This case holds a hand-driven worm gear on a valve's neck, outdoors and full of grease; 3,000 a year. From the output axis and the neck's top face, the worm axis runs along x at y = -49, z = 38 mm, in two 21 mm bushes whose 27 × 3 mm flanges bear 24.1 mm each side of centre under 690 N, with a 26 × 7 mm seal on the handwheel side, towards -x; the worm is 33 mm across, the gear sweeps 37.5 mm radius from z = 28 to 48, and its 31.92 mm journal carries a shoulder at z = 22. The neck has a 40 mm recess, 3.5 mm deep, and four M6 bolts from below on a 57 mm circle at 45°; the cover, at about z = 55, has M5 bolts on a 92 mm circle at -45, 52, 128 and 225° and 4 mm dowels at 0 and 180°, and two M8 stop screws enter from behind at x = ±25, z = 33, each with a lock nut over a 14 × 1 mm thread-sealing washer.

Grey iron, sand cast and powder coated, gives a stiff, weatherproof case and a good running surface for the journal.

The cored cavity is 81 mm across at the top and clears the teeth by at least 2 mm. A pocket in front takes the worm. Two machined faces 48.2 mm apart back the bush flanges, so the thrust goes straight into the walls.

The shaft bore is blind on one side, so only the handwheel side needs a seal.

A 39.96 mm spigot, 3 mm high, centres the case in the neck without reaching the recess's floor. The M6 threads are also blind: about 3 mm of floor remains above their drill points, which keeps grease in.

The journal bore is 32 mm, with a tapered mouth for an O-ring. At the back, a pad 80 mm wide gives each stop screw about 20 mm of thread and a flat 18 mm spot face for its sealing washer and lock nut.

The model, in CadQuery:

```python
"""Housing."""

import math
import cadquery as cq

STOCK = 2  # on faces that are machined
CORED_STOCK = 2.5  # in cast holes
DRAFT, LEAST_DRAFT = 1.5, 1
FILLET_R = 3
EDGE_R = 2
SMALL_R = 1.5
CHAMFER = 0.5  # on machined edges
LEAD_IN, LEAD_IN_SLOPE = 1.5, math.tan(math.radians(30))  # where a seal enters a bore
REAM_STOP = 0.5  # a blind hole is drilled so much deeper than it is reamed
MOUNT_BOLT = 6, 1  # diameter and pitch
COVER_BOLT = 5, 0.8
PAD_CIRCLE = 57  # the actuator pattern of this valve size
SPIGOT_D = 40
SPIGOT_H = 3
PLAY = 0.04  # off the spigot, so that it enters the neck's recess
MODULE = 2.5
TEETH = 28
WORM_D = 28
WORM_L = 40
GEAR_R = MODULE * TEETH / 2
WORM_Y = -(GEAR_R + WORM_D / 2)
WORM_Z = 38
FOOT_D, FOOT_H = 97, 9
CASE_D, CASE_TOP = 107, 55
CHAMBER_W, CHAMBER_FRONT, CHAMBER_R = 90, 74, 4
STOP_PAD_W, STOP_PAD_Y = 80, 54
CAVITY_D, FLOOR_Z = 81, 19.5
POCKET_W, POCKET_FRONT, POCKET_R = 45, 68.5, 5
THRUST_BOSS_D, THRUST_Z = 50, 22
BOLT_THREAD_L = 13
STOP_X, STOP_Z, STOP_FACE_Y, STOP_FACE_D = 25, 33, 52, 18
STOP_D = 8
DOWEL_D = 4
DOWEL_DRILL = 3.8
DOWEL_SEAT_L = 8.5
BUSH_D = 21
BUSH_FLANGE_D = 27
BUSH_FLANGE_T = 3
RELIEF_D, RELIEF_L = 22.2, 0.6  # for the root of the flange
SHIM_T = 1
WORM_PLAY = 0.2
THRUST_X = WORM_L / 2 + SHIM_T + BUSH_FLANGE_T + WORM_PLAY / 2
THRUST_FRONT = POCKET_FRONT - 1
THRUST_FOOT = WORM_Z - BUSH_FLANGE_D / 2 - 1
BUSH_BORE_END, BUSH_DRILL = 38, 20.5
SEAL_D, SEAL_W, SEAL_X = 26, 7, 37
BOSS_DRAFT = 5
COVER_CIRCLE, COVER_ANGLES = 92, (-45, 52)  # front and rear bolts, on the right
FLANK = 13
LOWER_JOURNAL = 32


def polar(r, angle):
    return r * math.cos(math.radians(angle)), r * math.sin(math.radians(angle))


PAD_BOLTS = [polar(PAD_CIRCLE / 2, a) for a in range(45, 360, 90)]
COVER_BOLTS = [polar(COVER_CIRCLE / 2, b) for a in COVER_ANGLES for b in (a, 180 - a)]
DOWELS = [polar(COVER_CIRCLE / 2, a) for a in (0, 180)]


def circles(part, d):
    return part.edges().filter(lambda e: e.geomType() == "CIRCLE" and abs(2 * e.radius() - d) < 0.01)


def drilled(d, depth):
    """The room of a drilled hole with its point, down from z = 0."""
    return (
        cq.Workplane("XZ")
        .polyline([(0, 0), (0, -depth - 0.3 * d), (d / 2, -depth), (d / 2, 0)])
        .close()
        .revolve(360, (0, 0, 0), (0, 1, 0))
    )


def tapped(d, pitch, depth):
    """The room of a blind thread, drilled two pitches deeper."""
    return cq.Workplane().circle(d / 2).extrude(-depth).union(drilled(d - pitch, depth + 2 * pitch))


def reamed(d, drill, depth):
    """The room of a blind reamed hole over a flat-bottomed drill."""
    bottom = cq.Workplane().circle(drill / 2).extrude(-depth - REAM_STOP)
    return cq.Workplane().circle(d / 2).extrude(-depth).union(bottom)


def lead_in(d):
    """The room of a bore's mouth that a seal passes, down from z = 0."""
    mouth_r = d / 2 + LEAD_IN * LEAD_IN_SLOPE
    return cq.Workplane(obj=cq.Solid.makeCone(d / 2, mouth_r, LEAD_IN, cq.Vector(0, 0, -LEAD_IN)))


def drafted_round(r, z, end_z, draft):
    """A round of radius r at z that narrows by its draft towards end_z."""
    height = abs(end_z - z)
    end_r = r - height * math.tan(math.radians(draft))
    direction = cq.Vector(0, 0, math.copysign(1, end_z - z))
    return cq.Workplane(obj=cq.Solid.makeCone(r, end_r, height, cq.Vector(0, 0, z), direction))


def lobe(r, w, reach, corner_r, inset):
    """The tangent points of a rounded box that leaves a circle to the front, from left to right."""
    x = w / 2 + corner_r
    y = math.sqrt((r + corner_r) ** 2 - x**2)
    k = (r - inset) / (r + corner_r)
    right = [
        (k * x, -k * y),
        (w / 2 - inset, -y),
        (w / 2 - inset, corner_r - reach),
        (w / 2 - corner_r, inset - reach),
    ]
    return [(-px, py) for px, py in right] + right[::-1]


def outline(z, lobes):
    """A circle with its lobes, counter-clockwise."""
    wire = cq.Workplane(origin=(0, 0, z)).moveTo(*lobes[0][1])
    for points, following in zip(lobes, lobes[1:] + lobes[:1]):
        for i in (2, 4, 6):
            wire = wire.lineTo(*points[i]).tangentArcPoint(points[i + 1], relative=False)
        wire = wire.tangentArcPoint(following[0], relative=False)
        wire = wire.tangentArcPoint(following[1], relative=False)
    return wire.close().val()


def housing_pattern():
    top = CASE_TOP + STOCK
    wires = []
    for z in (top, FOOT_H):
        inset = (top - z) * math.tan(math.radians(LEAST_DRAFT))
        front = lobe(CASE_D / 2, CHAMBER_W, CHAMBER_FRONT, CHAMBER_R, inset)
        back = [(-x, -y) for x, y in lobe(CASE_D / 2, STOP_PAD_W, STOP_PAD_Y, CHAMBER_R, inset)]
        wires.append(outline(z, [front, back]))
    case = cq.Workplane(obj=cq.Solid.makeLoft(wires, True))
    case = case.faces("<Z").edges().fillet(EDGE_R)
    case = case.union(drafted_round(FOOT_D / 2, FOOT_H, -STOCK, DRAFT))
    case = circles(case, FOOT_D).fillet(SMALL_R)
    return case.union(drafted_round(SPIGOT_D / 2 + STOCK, -SPIGOT_H - STOCK, -STOCK, -BOSS_DRAFT))


def housing_core():
    top = CASE_TOP + STOCK
    wires = []
    for z in (top, FLOOR_Z):
        inset = (top - z) * math.tan(math.radians(DRAFT))
        wires.append(outline(z, [lobe(CAVITY_D / 2, POCKET_W, POCKET_FRONT, POCKET_R, inset)]))
    core = cq.Workplane(obj=cq.Solid.makeLoft(wires, True))
    core = core.faces("<Z").edges().fillet(FILLET_R)
    core = core.cut(drafted_round(THRUST_BOSS_D / 2, FLOOR_Z, THRUST_Z + STOCK, BOSS_DRAFT))
    core = circles(core, THRUST_BOSS_D).fillet(EDGE_R)
    return core.union(
        drafted_round(LOWER_JOURNAL / 2 - CORED_STOCK, THRUST_Z + STOCK, STOCK - THRUST_Z, DRAFT)
    )


def thrust_pocket():
    """The opening between the two faces that take the worm's thrust."""
    return (
        cq.Workplane(origin=(0, -(THRUST_FRONT + THRUST_BOSS_D / 2) / 2, THRUST_FOOT))
        .rect(2 * THRUST_X, THRUST_FRONT - THRUST_BOSS_D / 2)
        .extrude(CASE_TOP)
        .edges("|Z")
        .fillet(POCKET_R)
    )


housing = housing_pattern().cut(housing_core())

# joint face, foot and spigot
spigot = (
    cq.Workplane()
    .circle((SPIGOT_D - PLAY) / 2)
    .extrude(-SPIGOT_H)
    .faces("<Z")
    .edges()
    .chamfer(CHAMFER)
)
housing = housing.intersect(cq.Workplane().circle(CASE_D).extrude(CASE_TOP).union(spigot))

thrust_face = cq.Workplane(origin=(0, 0, THRUST_Z))
housing = housing.cut(thrust_face.circle(THRUST_BOSS_D / 2 + 1).extrude(2 * STOCK))
housing = housing.cut(lead_in(LOWER_JOURNAL).translate((0, 0, THRUST_Z)))
housing = housing.cut(
    cq.Workplane(origin=(0, 0, -SPIGOT_H)).circle(LOWER_JOURNAL / 2).extrude(CASE_TOP)
)
housing = housing.cut(thrust_pocket())

bore_end = cq.Workplane("YZ", origin=(BUSH_BORE_END, WORM_Y, WORM_Z))
housing = housing.cut(bore_end.circle(BUSH_D / 2).extrude(-CHAMBER_W))
housing = housing.cut(bore_end.circle(BUSH_DRILL / 2).extrude(REAM_STOP))
housing = housing.cut(
    cq.Workplane("YZ", origin=(0, WORM_Y, WORM_Z))
    .circle(RELIEF_D / 2)
    .extrude(THRUST_X + RELIEF_L, both=True)
)
housing = housing.cut(
    cq.Workplane("YZ", origin=(-SEAL_X, WORM_Y, WORM_Z)).circle(SEAL_D / 2).extrude(-SEAL_W)
)
housing = housing.cut(
    lead_in(SEAL_D)
    .rotate((0, 0, 0), (0, 1, 0), -90)
    .translate((-SEAL_X - SEAL_W - LEAD_IN, WORM_Y, WORM_Z))
)

for x in (-STOP_X, STOP_X):
    stop_face = cq.Workplane("XZ", origin=(x, STOP_FACE_Y, STOP_Z))
    housing = housing.cut(stop_face.circle(STOP_FACE_D / 2).extrude(-2 * STOCK))
    housing = housing.cut(stop_face.circle(STOP_D / 2).extrude(STOP_FACE_Y - FLANK))

for x, y in COVER_BOLTS:
    housing = housing.cut(tapped(*COVER_BOLT, BOLT_THREAD_L).translate((x, y, CASE_TOP)))
for x, y in DOWELS:
    housing = housing.cut(reamed(DOWEL_D, DOWEL_DRILL, DOWEL_SEAT_L).translate((x, y, CASE_TOP)))
for x, y in PAD_BOLTS:
    housing = housing.cut(
        tapped(*MOUNT_BOLT, BOLT_THREAD_L).rotate((0, 0, 0), (1, 0, 0), 180).translate((x, y, 0))
    )

result = housing
```
